A 30 mm square post stands centred on a beam 40 mm wide. A flat stiffening plate is screwed to the beam's rear face and must also be screwed to the post, whose rear face lies 5 mm further in. Your part fills that gap.

Measured up from the beam's top, on the post's centre line, two M6 screws pass through plate and packer into the post at 20 and 45 mm. The plate ends 57 mm up. The packer should not show beyond the post's sides.

The post can be pushed sideways by 125 N, 184 mm above the beam, so the joint must clamp solidly. It is used indoors beside anodised aluminium. Forty a year are needed.

The gap sets the thickness: (40 − 30) / 2 = 5 mm. A stock 5 mm sheet of 5052-H32 gives it without machining, and the laser cuts outline and holes in one go. Anodising matches the parts around it.

One pad for both screws cannot turn and is quicker to fit than two loose spacers. It is 26 mm wide, so it stays 2 mm inside each side of the post, and 49 mm high, from 8 to 57 mm above the beam. Its top ends level with the plate. The 6.6 mm holes clear the M6 screws, and the corners have a 3 mm radius.

The packer is only squeezed between two flat faces, so its strength is not in question.

The model, in CadQuery:

```python
"""Packer."""

import cadquery as cq

P40 = dict(size=40, corner=4, slot=8.2, lip=4.5, grip=7, wall=2, wide=10.25, deep=12.2, floor=6, core=6.8, void=6.2)  # mates with slot 8 nuts
P30 = dict(size=30, corner=2.5, slot=6.2, lip=3, grip=5.6, wall=1.8, wide=7.2, deep=9.2, floor=4.3, core=5, void=4.3)  # mates with slot 6 nuts; the core is tapped M6
CLEAR = {3: 3.4, 4: 4.5, 5: 5.5, 6: 6.6, 8: 8.5}  # holes for screws
GUSSET_H = 57
GUSSET_HOLES = (20, 45)
PACKER_T = (P40["size"] - P30["size"]) / 2

packer = (
    cq.Workplane("XY")
    .center(0, sum(GUSSET_HOLES) / 2)
    .rect(P30["size"] - 4, 2 * GUSSET_H - sum(GUSSET_HOLES))
    .extrude(PACKER_T)
    .edges("|Z")
    .fillet(3)
)
holes = (
    cq.Workplane("XY")
    .pushPoints([(0, y) for y in GUSSET_HOLES])
    .circle(CLEAR[6] / 2)
    .extrude(PACKER_T)
)

result = packer.cut(holes)
```
